This shelf carries the batteries and electronics in the open frame of a radio-controlled aircraft. Three are needed a year. Sizes are in mm: x to port from the centre line, y aft from the wing's leading edge.
- Front bulkhead, y -107 to -104: slots 3.2 high at x ±46 to ±63.5.
- Middle bulkhead, y 75 to 78: the shelf passes through an opening 100 wide.
- Gear frame, y 179 to 182: slots 3.2 high at x ±22 to ±46.
- Two keels below, x ±26 to ±29, with tabs up at y -86 to -60 and 32 to 60.
- Battery below, 48 wide, 0.63 kg, 4 g turns; 16 mm straps start at y -44 and 8.
- Steering servo, shaft at (4, -91.3): body 13 wide, x -18.5 to 11.5; M2 screws at x -22.5 and 15.5.
- Fuse holder below: M3 bolts at (44, -97) and (44, -51).
- Radio plug glued on top: x 21 to 31, y 100 to 120.
- Two power leads, 4.5 thick, rise through the shelf to the speed controller on top, near (32, -34) and (39, -33).

Everything here meets the shelf through slots and holes in one plane, so it is a flat laser-cut plate. I choose 3 mm plywood, which fits the 3.2 mm slots and glues well.

The body is 100 mm wide. Ears at the front and two tabs at the rear enter the end frames. Slots for the keel tabs have 0.1 mm of play on each side. The keels stiffen the plate where the battery pulls: 0.63 kg at 4 g is 25 N.

The strap slots start at x ±24, right at the battery's sides, so the straps hold it sideways too. They are 20 mm long for 16 mm webbing, and reach out to x ±42 so that the front one to port also lets the two power leads through. The servo's window leaves a 6 mm strip of wood ahead of it.

Behind the middle bulkhead a 40 x 73 mm opening with 8 mm corners saves weight. It is offset to starboard, from x -26 to 14, because a centred one would come within a millimetre of the radio plug.

CAD program (build123d, mm):

```python
"""Tray."""

import math
from build123d import *

CUT = Mode.SUBTRACT
SIDES = (-1, 1)  # starboard, port
PLAY = 0.2
PLY = 3
FRAME_W = 127
FRONT_Y = -107
GEAR_FRAME_YS = (179, 197)
TRAY_Z = 195
TRAY_W = 100
EAR_X = 46
TRAY_TAB = (22, 46)
KEEL_X = 26
KEEL_TOP_TABS = ((-86, -60), (32, 60))
STRAP_W = 16
NOSE_Y = -117
SERVO_BODY = (-22.5, 7.5)
SERVO_W = 13
SERVO_HOLES = (-26.5, 11.5)
SERVO_LUG = (-8, -6)
SHORT_LINK, STEERING_X = 26, 4
PACK = (48, 140, 39, -82)
PACK_STRAPS = (-44, 8)
FUSE_AT = (44, -74)
FUSE_PITCH = 46


def rect(x0, x1, y0, y1, mode=Mode.ADD, r=0):
    with Locations(((x0 + x1) / 2, (y0 + y1) / 2)):
        RectangleRounded(abs(x1 - x0), abs(y1 - y0), r, mode=mode) if r else Rectangle(abs(x1 - x0), abs(y1 - y0), mode=mode)


def slot(x0, x1, y0, y1):
    """The cut-out for a tab of that size."""
    rect(min(x0, x1) - PLAY / 2, max(x0, x1) + PLAY / 2, min(y0, y1) - PLAY / 2, max(y0, y1) + PLAY / 2, CUT)


def circles(d, places, mode=CUT):
    with Locations(*places):
        Circle(d / 2, mode=mode)


STEERING_SERVO = Vector(STEERING_X, NOSE_Y + math.sqrt(SHORT_LINK ** 2 - STEERING_X ** 2), TRAY_Z + PLY - SERVO_LUG[0])


def servo_window(x, y, angle):
    """The cut-out and two screw holes for a mini servo whose shaft is at x, y."""
    with Locations(Location((x, y), angle)):
        slot(*SERVO_BODY, -SERVO_W / 2, SERVO_W / 2)
        circles(2.4, [(h, 0) for h in SERVO_HOLES])


with BuildPart() as part:
    with BuildSketch():
        rect(-TRAY_W / 2, TRAY_W / 2, FRONT_Y + PLY, GEAR_FRAME_YS[0])
        for s in SIDES:
            rect(s * EAR_X, s * FRAME_W / 2, FRONT_Y, FRONT_Y + 9)
            rect(s * TRAY_TAB[0], s * TRAY_TAB[1], GEAR_FRAME_YS[0] - 1, GEAR_FRAME_YS[0] + PLY)
            for y in PACK_STRAPS:
                rect(s * PACK[0] / 2, s * 42, y - 2, y + STRAP_W + 2, CUT, r=1.5)
            for tab in KEEL_TOP_TABS:
                slot(s * KEEL_X, s * (KEEL_X + PLY), *tab)
        rect(-26, 14, 92, 165, CUT, r=8)
        circles(3.4, [(FUSE_AT[0], FUSE_AT[1] + k * FUSE_PITCH / 2) for k in SIDES])
        servo_window(STEERING_SERVO.X, STEERING_SERVO.Y, 0)
    extrude(amount=PLY)

result = part.part
```
